Design the screw that locks a tap changer's lever in one of five positions. It is worked by hand, with the transformer dead, inside a locked outdoor cabinet at -20 to +40 °C.

The datum is the lever's outer face. The lever is of 304 stainless steel, 12 mm thick, and has an M12 x 1.75 tapped hole, 50 mm from its pivot. Behind it stands a fixed steel dial, 6 mm thick, whose front face lies 26 mm behind the datum. The dial has five 7.8 mm holes, 30° apart on the same 50 mm radius.

Locked, the screw must engage a hole and also take up the rattle between lever and dial. Released, it must clear the dial completely, yet it must not fall out of the lever and get lost. Turning the lever takes about 3 N m, so allow for 60 N sideways at the dial. Quantity: 200 a year.

The screw has to do two things at the dial: enter a hole, and tighten. A 7 mm point reaches 5 mm into the 6 mm dial, with its end chamfered to find the hole. Behind it the 9.5 mm neck forms a shoulder, wider than the 7.8 mm hole, that presses on the dial's face.

The neck also passes the lever's tapped hole, and an E-clip then goes into a groove behind the lever. The clip stops it after four turns, or 7 mm. That draws the point 2 mm clear of the dial, with 9 mm of thread still in the lever.

The 8 mm groove is the weakest section: 60 N x 11 mm / 50 mm³ = 13 MPa. The knob is 24 mm across and 12 long, and stays 4 mm off the lever when locked, so the shoulder always seats first.

It is turned from 304 bar, which needs no plating in damp air. But the lever is 304 too, and dry threads of that pair can gall and seize, so the screw's thread is coated with anti-seize paste before it goes into the lever.

The model, in build123d:

```python
"""Tap lock screw. z = 0 is the lever's face. The point enters one of the dial's five holes, the shoulder behind it tightens on the dial, and a clip keeps it captive."""

from build123d import *

M12 = 12
DIAL_T = 6
LEVER_OUT = 20
LEVER_T = 12
TAP_LOCK_D, TAP_LOCK_PITCH, TAP_LOCK_TURNS, TAP_LOCK_THREAD, KNOB_D, KNOB_L = M12, 1.75, 4, 16, 24, 12
TAP_POINT_D, TAP_NECK_D, TAP_CLIP_D = 7, 9.5, 8
TAP_LOCK_L, TAP_LOCK_SEAT, TAP_CLIP_Z, KNOB_Z = LEVER_OUT + LEVER_T - 1, LEVER_OUT + LEVER_T - DIAL_T, -LEVER_T - TAP_LOCK_TURNS * TAP_LOCK_PITCH, 4
TAP_LOCK_PROFILE = [(TAP_POINT_D / 2 - 1, -TAP_LOCK_L), (TAP_POINT_D / 2, 1 - TAP_LOCK_L), (TAP_POINT_D / 2, -TAP_LOCK_SEAT), (TAP_NECK_D / 2, -TAP_LOCK_SEAT),
                    (TAP_NECK_D / 2, -TAP_LOCK_THREAD - 1), (TAP_LOCK_D / 2, -TAP_LOCK_THREAD), (TAP_LOCK_D / 2, KNOB_Z),
                    (KNOB_D / 2 - 1, KNOB_Z), (KNOB_D / 2, KNOB_Z + 1), (KNOB_D / 2, KNOB_Z + KNOB_L)]
TAP_LOCK_RELIEF_D, TAP_LOCK_RELIEF, TAP_CLIP_GROOVE = 9.4, (KNOB_Z - 3, KNOB_Z), (TAP_CLIP_Z - 1.1, TAP_CLIP_Z)


def outline(points, plane=Plane.XY):
    with BuildSketch(plane) as sketch:
        Polygon(*points, align=None)
    return sketch.sketch


def turned(points):
    """Half section (radius, z) of a round piece."""
    return outline(points, Plane.XZ)


def turned_solid(profile):
    return turned([(0, profile[0][1]), *profile, (0, profile[-1][1])])


def groove_section(d, edges):
    return turned([(d / 2, edges[0]), (d, edges[0]), (d, edges[1]), (d / 2, edges[1])])


with BuildPart() as p:
    revolve(turned_solid(TAP_LOCK_PROFILE))  # its M12 thread is coated with anti-seize paste before it goes into the lever
    revolve(groove_section(TAP_LOCK_RELIEF_D, TAP_LOCK_RELIEF), mode=Mode.SUBTRACT)
    revolve(groove_section(TAP_CLIP_D, TAP_CLIP_GROOVE), mode=Mode.SUBTRACT)

result = p.part
```
